A sprung swing arm carries each wheel of a cleaning robot and rocks ±6° about a pin. Please design that pin. It stands out from the flat face of a steel leg 8 mm thick, which has an M8 thread right through it; measure from that face.

The arm has two flanged composite bushes, 18 mm bore. With their flanges, 26 across, the stack reaches from 0 to 24.8 mm. The arm must turn freely but not rattle along the pin.

When the wheel takes a knock, the pin sees 400 N across it and a bending moment of 60 N m at the leg's face. It works close to a wet floor, without grease. Yearly need: 200.

The pin is held at one end only, so bending at the leg's face rules. I make it hollow and clamp it with one M8 cap screw through an 8.5 mm bore. The shank is 17.96 mm for the bushes. Its section modulus is π/32 × (18⁴ − 8.5⁴)/18 = 544 mm³, so 60 N m gives 110 MPa.

The screw must also keep the foot from lifting. At about 26 kN of preload the joint opens at 26 kN × 2.7 mm = 70 N m, which is above the load but not by much, so the screw has to be of class 12.9 and tightened to a set torque, about 35 N m at a friction of 0.12. One of class 8.8 gives only about 18 kN, and the joint would open at 18 kN × 2.7 mm = 49 N m, below the load.

The shank is 25 mm long and leaves 0.2 mm of play over the bushes. A head 26 across and 7 thick covers the outer bush's flange. The screw sits 5 mm deep in it, with 27 mm under its head, so an M8 × 35 fills the leg's 8 mm of thread.

It is turned from 42CrMo4, which resists wear at the bushes' edges, and nickel plated against the wet.

The part in CadQuery (millimetres):

```python
"""Pivot pin."""

import cadquery as cq

HEAD = {2.5: 4.5, 3: 5.5, 4: 7, 5: 8.5, 6: 10, 8: 13}
SLIP = 0.04
BUSH_BORE = 18
BUSH_FLANGE = 26
PIN_L, PIN_HEAD, PIN_GRIP, PIN_BORE = 25, 7, 27, 8.5


def pivot_pin():
    """Stands on the knuckle's leg, to which an M8 screw clamps it."""
    r, top, seat = (BUSH_BORE - SLIP) / 2, PIN_L + PIN_HEAD, HEAD[8] / 2 + 0.25
    return (
        cq.Workplane("XY")
        .circle(r)
        .extrude(PIN_L)
        .faces(">Z")
        .workplane()
        .circle(BUSH_FLANGE / 2)
        .extrude(PIN_HEAD)
        .faces("<Z")
        .edges()
        .chamfer(0.3)
        .faces(">Z")
        .edges()
        .chamfer(1)
        .faces(">Z")
        .workplane()
        .cboreHole(PIN_BORE, 2 * seat, top - PIN_GRIP)
    )


result = pivot_pin()
```
